The encoder cover on the back of our servo motor must keep out coolant to IP67. Please design the seal under its foot.

Dimensions are from the motor's axis. The cover meets a flat, round pad 142 mm in diameter, from which a spigot of 81.9 mm rises. The cover is round, 89 mm outside, with a riser on one side that carries a socket. The riser is 40 mm wide and reaches out to 68. Inside it a cable tunnel, 34 mm wide, reaches 63.8. The foot is recessed over this outline, with 0.5 mm to spare outside, so that a gap of 0.8 mm remains once its corners stand on the pad. Four M4 screws sit at 36 by 36 mm.

The cover comes off whenever the encoder is serviced. Oil is present too. One per motor, 3,000 motors a year.

With the gap fixed at 0.8 mm by metal contact, a 1 mm sheet is squeezed by 20 %, the same after every service. Fluororubber stands up to the oil and coolant.

One closed loop follows both the round cover and its riser, so the tunnel needs no separate seal. The round part is 82 mm inside and 88 mm outside, a band 3 mm wide. Round the tunnel the band is 3 mm wide at the sides and 4.2 mm at the end. Rubber keeps its volume, so at 0.8 mm the round part's band spreads to 3.75 mm. At the foot's corners there are only 4.05 mm between the spigot and the recess's wall, and the bevel in the cover's mouth is worth just 0.2 mm more. That is why the gasket is 1 mm smaller than the round cover: at 89 mm its band would be 3.5 mm wide and spread to 4.4 mm, and the rubber would overfill the recess there and could hold the corners off the pad.

The spigot centres the gasket while the cover is set down. The screws stand more than 4 mm outside the loop, so it needs no screw holes, and no thread has to be sealed. The flat shape is cut with a steel-rule die.

The part in build123d (millimetres):

```python
"""Cover gasket."""

from build123d import *

GASKET_T = 1
COVER_SPIGOT_D = 82
GASKET_D = 88  # 1 less than the cover, so that the squeezed rubber has room at the foot's corners
RISER_X = 68
RISER_W = 40
RISER_ROOF = 4.2
TUNNEL_W = 34
TUNNEL_R = 1.5


def cover_seal_outline(more=0):
    with BuildSketch() as outline:
        Circle(GASKET_D / 2 + more)
        Rectangle(RISER_X + 4 * more, RISER_W + 2 * more, align=(Align.MIN, Align.CENTER))
    return outline.sketch


with BuildPart() as gasket:
    with BuildSketch():
        add(cover_seal_outline())
        Circle(COVER_SPIGOT_D / 2, mode=Mode.SUBTRACT)
        RectangleRounded(RISER_X - RISER_ROOF, TUNNEL_W, TUNNEL_R, align=(Align.MIN, Align.CENTER), mode=Mode.SUBTRACT)
    extrude(amount=GASKET_T)

result = gasket.part
```
